- Mounting plate for the controls in a machine's cabinet: three servo amplifiers, two stepper drivers, power supply, contactors and more, 7 kg in all.
- It is screwed to the front of two welded posts. Their M6 threads form a rectangle 540 wide and 460 high, and may be off by 0.4 mm.
- Datum: midway between the lower two threads. Free room: 325 mm to each side, 49 down, 539 up. Cables need at least 20 mm past each side and 40 mm over the top.
- Amplifiers, 42 x 150 mm, are centred at x -225, -165 and -105, height 385, each with two M4 screws 164 apart. A DIN rail lies at height 203, wiring ducts at 130 and 275, the power supply at 40.
- Once fitted, it can be reached only from the front.
- Every metal case on it must be earthed through it.
- 100 a year.

Front-only access rules out nuts, so the plate itself must hold the threads. At 4.76 mm of steel, an M4 thread has almost seven turns. That thickness also makes the plate stiff enough to stay flat without folded edges.

It is 600 x 520 mm. This leaves 25 mm at each side and almost 50 mm above for cables, and 19 mm below.

The blank is laser-cut with 5 mm corners and its edges are broken by 0.3 mm, as hands work around it for hours. Through threads follow: M4 for the units, ducts and DIN rail, M3 for a circuit board's standoffs, and one M5 for the earth lug.

The four mounting holes are 7.5 mm for M6 screws. That is 0.9 more than a normal clearance hole and takes up the spread of welded posts.

The finish is zinc, not paint: it conducts, so each metal case is earthed as soon as its bare feet are screwed down.

The model, in CadQuery:

```python
"""Electrical plate, seen from the front: x runs across and y up from the ground, so the brief's datum is at x = 0, y = 215.

The front face is z = 0, and the back face, which lies on the posts, is z = -4.76.
"""

import cadquery as cq

BOTH = (-1, 1)
T5 = 4.76
CLEAR = {2.5: 2.9, 3: 3.4, 4: 4.5, 5: 5.5, 6: 6.6, 8: 9, 10: 11}  # ISO 273 medium
WELD_PLAY = 0.9  # added to the holes of what is screwed to the welded frame
SHEET_BREAK = 0.3
MID_POST_X = 270  # carry the electrical plate
PLATE_W, PLATE_Z = 600, (185, 705)
DRIVE_ROW = 600
DIN_ROW = 418
DUCT_ROWS = (345, 490)
DIN_X = (-250, 100)
AMPLIFIER = (42, 150, 135)
DRIVER = (34, 110, 76)
LIGHT_UNIT = (50, 110, 90)
SPEED_UNIT = (50, 100, 90)
FILTER = (52, 85, 40)
SUPPLY = (215, 115, 30)
AMPLIFIERS, DRIVERS = [(x, DRIVE_ROW) for x in (-225, -165, -105)], [(x, DRIVE_ROW) for x in (-40, 10)]
LIGHT_AT, SPEED_AT, FILTER_AT, SUPPLY_AT_PLATE = (70, DRIVE_ROW), (140, DRIVE_ROW), (215, DRIVE_ROW), (-130, 255)
TAB = 7
BOARD_AT = (160, DIN_ROW)
BOARD_HOLES = (90, 60)


def square(pitch_x, pitch_y):
    return [(a * pitch_x / 2, b * pitch_y / 2) for a in BOTH for b in BOTH]


def tab_screws(size, units):
    return [(x, y + s * (size[1] / 2 + TAB)) for x, y in units for s in BOTH]


PLATE_FIX = [(s * MID_POST_X, z) for s in BOTH for z in (PLATE_Z[0] + 30, PLATE_Z[1] - 30)]
UNIT_FIX = (
    tab_screws(AMPLIFIER, AMPLIFIERS)
    + tab_screws(DRIVER, DRIVERS)
    + tab_screws(LIGHT_UNIT, [LIGHT_AT])
    + tab_screws(SPEED_UNIT, [SPEED_AT])
    + tab_screws(FILTER, [FILTER_AT])
    + tab_screws(SUPPLY, [SUPPLY_AT_PLATE])
)
WIRE_DUCT_FIX = [(s * 220, y) for y in DUCT_ROWS for s in BOTH]
DIN_FIX = [(x, DIN_ROW) for x in (DIN_X[0] + 8, DIN_X[1] - 8)]
EARTH_FIX = [(200, 230)]
edge = SHEET_BREAK

result = (
    cq.Workplane("XY")
    .moveTo(0, sum(PLATE_Z) / 2)
    .rect(PLATE_W, PLATE_Z[1] - PLATE_Z[0])
    .extrude(-T5)
    .edges("|Z")
    .fillet(5)
    .faces("|Z")
    .edges()
    .chamfer(edge)
    .pushPoints(PLATE_FIX)
    .hole(CLEAR[6] + WELD_PLAY)
    .pushPoints(UNIT_FIX + WIRE_DUCT_FIX + DIN_FIX)
    .hole(4)
    .pushPoints(EARTH_FIX)
    .hole(5)
    .pushPoints([(BOARD_AT[0] + x, BOARD_AT[1] + y) for x, y in square(*BOARD_HOLES)])
    .hole(3)  # M3
)
```
